Our robots carry the customer's name in front of the mast, on a flat label 70 wide and 12 high that faces forward and stands upright. The mast's socket behind it is round, so it needs a piece between them.

Measured from the mast's axis and from the top of the plinth under the socket, which lies 1 mm above the housing's top face, the ABS socket is a cylinder of 118 mm up to a height of 14, then a cone that narrows to 99 at 32. The mast is screwed in by hand above it, so keep below the socket's rim. The piece stands on the same flat plinth, which in front of the socket is 86 wide with 3.5 mm corners and ends 61 from the axis. The covers that lift off for filling begin 1 mm beyond its edge, so keep within its outline. It carries no load beyond a cleaning cloth, but it is in plain view when the tank is filled and should look like part of the socket. 200 a year, wiped with disinfectant.

The back has to fit a cylinder and a cone, while the front is flat. At 200 a year that is a shape for printing: PA12, painted to match the socket, and bonded on.

The flat face stands 61 mm from the axis, which leaves 2 mm of material where the cylinder comes closest. It is 86 wide with 3.5 mm upright corners, so 79 mm stay flat for the 70 mm label. The sides run back about 20 mm until they meet the cylinder.

Up to 14 mm the sides are upright, which gives the label its height. Above that they slope in to 44 mm at the top, following the way the cone narrows. The top is 31 high, 1 mm under the socket's rim, so a hand that turns the mast does not catch on it.

The model, in FreeCAD:

```python
"""Badge. The mast's axis is z and the front faces -y; the plinth's top, on which the badge stands, is at z = 753."""

import FreeCAD as App
import Part
from FreeCAD import Vector

BOX_TOP = 752
BOX_WALL = 3
COVER_T = 4
COVER_Z = BOX_TOP - BOX_WALL
SOCKET_D = 118
SOCKET_Z = COVER_Z + COVER_T
SOCKET_KNEE = 767
SOCKET_TOP = 785
SOCKET_LIP = 99
BADGE_W, BADGE_TOP_W, BADGE_Y = 86, 44, 61


def plinth_block():
    block = Part.makeBox(BADGE_W, BADGE_Y, SOCKET_TOP - SOCKET_Z, Vector(-BADGE_W / 2, -BADGE_Y, SOCKET_Z))
    corners = [e for e in block.Edges
               if e.BoundBox.ZLength > 1 and abs(e.CenterOfMass.y + BADGE_Y) < 0.01]
    return block.makeFillet(3.5, corners)


def make_socket():
    foot = Part.makeCylinder(SOCKET_D / 2, SOCKET_KNEE - SOCKET_Z, Vector(0, 0, SOCKET_Z))
    cone = Part.makeCone(SOCKET_D / 2, SOCKET_LIP / 2, SOCKET_TOP - SOCKET_KNEE, Vector(0, 0, SOCKET_KNEE))
    return foot.fuse(cone)


def make_badge():
    points = [(-BADGE_W / 2, SOCKET_Z), (BADGE_W / 2, SOCKET_Z), (BADGE_W / 2, SOCKET_KNEE), (BADGE_TOP_W / 2, SOCKET_TOP - 1),
              (-BADGE_TOP_W / 2, SOCKET_TOP - 1), (-BADGE_W / 2, SOCKET_KNEE)]
    profile = Part.makePolygon([Vector(x, 0, z) for x, z in points + points[:1]])
    badge = Part.Face(profile).extrude(Vector(0, -BADGE_Y, 0))
    badge = badge.common(plinth_block())
    return badge.cut(make_socket()).removeSplitter()


result = make_badge()
Part.show(result)
```
